- Two ball screws in each milling machine have a bearing pair that must not shift in its block. This piece holds the outer rings in.
- Datum: the block's face, on the screw's axis; outward is toward the motor.
- Bearings: a matched pair, sealed, each 7 mm wide. Outer rings: 22 mm, starting 1 mm inside the face. Inner rings and shaft turn.
- Block: M3 threads on 19 × 22, in a boss 26 wide that rises 15 above the axis; its foot is 20 below.
- A lock nut, 14 mm across, turns from 1 mm inside to 5.5 mm outside.
- A 25 mm coupling turns from 9 mm outside onward.
- Push from the rings: 1,400 N continuous, 2,800 N peak.
- Chips; 400 a year.

The rings must be clamped whatever their width, so the cap touches only them. A spigot of 21.9 mm enters the block and meets the outer ring, while the flange stays 0.6 mm clear of the block's face. The screws therefore pull on the bearings as long as the pair is less than 0.6 mm narrow.

Each ring of a matched pair may be 0.25 mm under its nominal width, so two can be 0.5 mm short. With a gap of 0.3 mm the flange would then land on the block with the rings 0.2 mm loose; with 0.6 mm it still stays 0.1 mm clear.

I mill it from C45 in one clamping from the bearing's side: spigot, outline and holes. The flange is 26 × 30 mm, matching the boss, and 4.4 mm thick. Its 18 mm bore leaves 2 mm round the turning lock nut and keeps the spigot off the inner ring.

Four M3 screws share the peak push, 2,800 / 4 = 700 N each, or about 140 MPa on their 5 mm² section. Their heads stand 3 mm proud and end 1 mm short of the coupling, so the flange's outer face can't move further out without sinking them.

The part in CadQuery (millimetres):

```python
"""Support cap. Its spigot clamps the outer rings of the bearing pair; its flange stays clear of the support.

z runs along the screw's axis into the block, whose face lies at z = 41."""

import cadquery as cq

CAP_GAP = 0.6  # the bearing pair may be 0.5 narrow
SHOULDER = 2  # behind a bearing's outer ring
SUPPORT_TOP = 15
SUPPORT_BOSS = 26
CAP_AT = 36
CAP_T = 5
FIXED_AT = CAP_AT + CAP_T
THRUST_AT = FIXED_AT + 1  # where the first bearing's rings begin
FEED_BEARING = (8, 22, 7)

CLEARANCE = {3: 3.4, 4: 4.5, 5: 5.5, 6: 6.6, 8: 9}

outside = FEED_BEARING[1]
cap = (
    cq.Workplane("XY", origin=(0, 0, CAP_AT))
    .box(SUPPORT_BOSS, 2 * SUPPORT_TOP, CAP_T - CAP_GAP, centered=(True, True, False))
    .faces(">Z")
    .workplane()
    .circle((outside - 0.1) / 2)
    .extrude(THRUST_AT - FIXED_AT + CAP_GAP)
    .faces(">Z")
    .workplane()
    .hole(outside - 2 * SHOULDER)
    .faces("<Z")
    .workplane()
    .rarray(19, 22, 2, 2)
    .hole(CLEARANCE[3])
)

result = cap
```
